In a crane's counterweight cylinder, this piece joins a round housing to the square tube above it. Heights are from the housing's top face.

- Housing: 282 mm outside, 258 mm bore, steel, welded to this piece.
- Square tube: 160 × 160 × 8 mm, rolled up to 1.6 mm oversize; its lower end sits at −8 mm and it is welded on.
- A bronze bearing ring in the housing's bore seats against this piece at −17.5 mm.
- A slider, 143 mm square over its pads, passes through from below. Its pads are 104 mm wide and ramped to 135 mm across at the leading end. It may arrive 10° out of line and must be drawn in.
- Load: 128 kN down from the tube, 236 kN up in a fault.
- Outdoors, −25 °C.
- 150 a year.

A square has to become a circle and carry 128 kN across the step. Sand casting in weldable steel gives that shape with little to machine.

The tube stands on a ledge at −8 mm, so its weld need not carry the downward load. The seat is 162 mm square, for the largest tube. The load bends the piece between the tube's corners and the housing, so a spigot reaches 17.5 mm down into the bore.

The spigot's 8 mm bevel takes an inner weld for the upward push. That weld stops 1 mm short of the bearing's seat.

The tube's own weld carries that push too, so the crown is flat at 16 mm right up to the tube, which is welded there with a fillet of 5 mm throat. Over the 623 mm seam, 236 kN then makes 76 MPa, where such cast steel yields at about 300. A raised neck round the tube, ending in a lip 1.5 mm wide, would allow a throat of only about 1.05 mm, and so about 360 MPa. A tube of nominal size leaves a gap of 1.5 mm at the seat's chamfer, so the fillet's legs are 9 mm; they end on the flat even at the tube's corners.

The opening is 147 mm square and widens by 5 mm a side at its lower mouth, at 30° to the axis. With the pads' ramps, this draws in a slider up to 14° out of line. Outside, a cone falls from the crown to the rim and sheds water.

The part in build123d (millimetres):

```python
"""Cap."""

from math import radians, tan
from build123d import *

BREAK = 0.5  # the chamfer on cut edges that a hand meets
TUBE, TUBE_WALL = 160, 8
TUBE_IN = TUBE - 2 * TUBE_WALL  # nominal; the slider's pads are shimmed to the tube as each batch measures
TUBE_SEAT, TUBE_SEAT_R = 162, 10.5  # for the largest tube; the welding fixture centres the tube by its inside
RAMP = 30
COLLAR_D = 282
COLLAR_BORE = 258
CAP_H, CAP_TOP_D, CAP_CROWN_R = 16, 248, 12  # the crown is flat right up to the tube, for a fillet of 5 mm throat, which carries a push
CAP_SPIGOT = 17.5  # deep, as the cap carries the load in bending from the tube's corners to the collar
CAP_LEDGE, CAP_OPENING = -8, TUBE_IN + 3  # the guide tube stands on this ledge, so that its welds need not carry the load
CAP_OPENING_R, CAP_MOUTH = 8.5, 5  # with the pads' ramps the mouth draws in a slider that is 14 degrees out of line
CAP_BEVEL = 8  # for the inner weld to the collar, which carries a push; it is filled to 1 mm short of the face that seats the radial bush
CAP_OUT = [(COLLAR_BORE - 0.4 - 2 * CAP_BEVEL, -CAP_SPIGOT), (COLLAR_BORE - 0.4, CAP_BEVEL - CAP_SPIGOT), (COLLAR_BORE - 0.4, 0), (COLLAR_D - 2 * BREAK, 0),
           (COLLAR_D, BREAK), (COLLAR_D, 1), (CAP_TOP_D, CAP_H)]


def square(width, r, z=0):
    with BuildSketch(Plane.XY.offset(z)) as sketch:
        RectangleRounded(width, width, r)
    return sketch.sketch


def mouth_room(width, r, lead, z, inward):
    """The funnel that widens a square opening by `lead` a side at z; `inward` is 1 if the opening lies above, -1 if below."""
    with BuildPart() as room:
        extrude(square(width + 2 * lead, r + lead, z), inward * lead / tan(radians(RAMP)), taper=RAMP)
    return room.part


CUT = Mode.SUBTRACT


def cap_body(profile):
    with BuildPart() as part:
        with BuildSketch(Plane.XZ) as section:
            Polygon(*[(d / 2, z) for d, z in [(0, profile[0][1]), *profile, (0, CAP_H)]], align=None)
            fillet(section.vertices().sort_by_distance((CAP_TOP_D / 2, CAP_H, 0))[0], CAP_CROWN_R)
        revolve(axis=Axis.Z)
    return part.part


with BuildPart() as part:
    add(cap_body(CAP_OUT))
    extrude(square(CAP_OPENING, CAP_OPENING_R, -CAP_SPIGOT), CAP_SPIGOT, mode=CUT)
    extrude(square(TUBE_SEAT, TUBE_SEAT_R, CAP_LEDGE), CAP_H - CAP_LEDGE, mode=CUT)
    chamfer(part.faces().sort_by(Axis.Z)[-1].inner_wires()[0].edges(), BREAK)
    add(mouth_room(CAP_OPENING, CAP_OPENING_R, CAP_MOUTH, -CAP_SPIGOT, 1), mode=CUT)

result = part.part
```
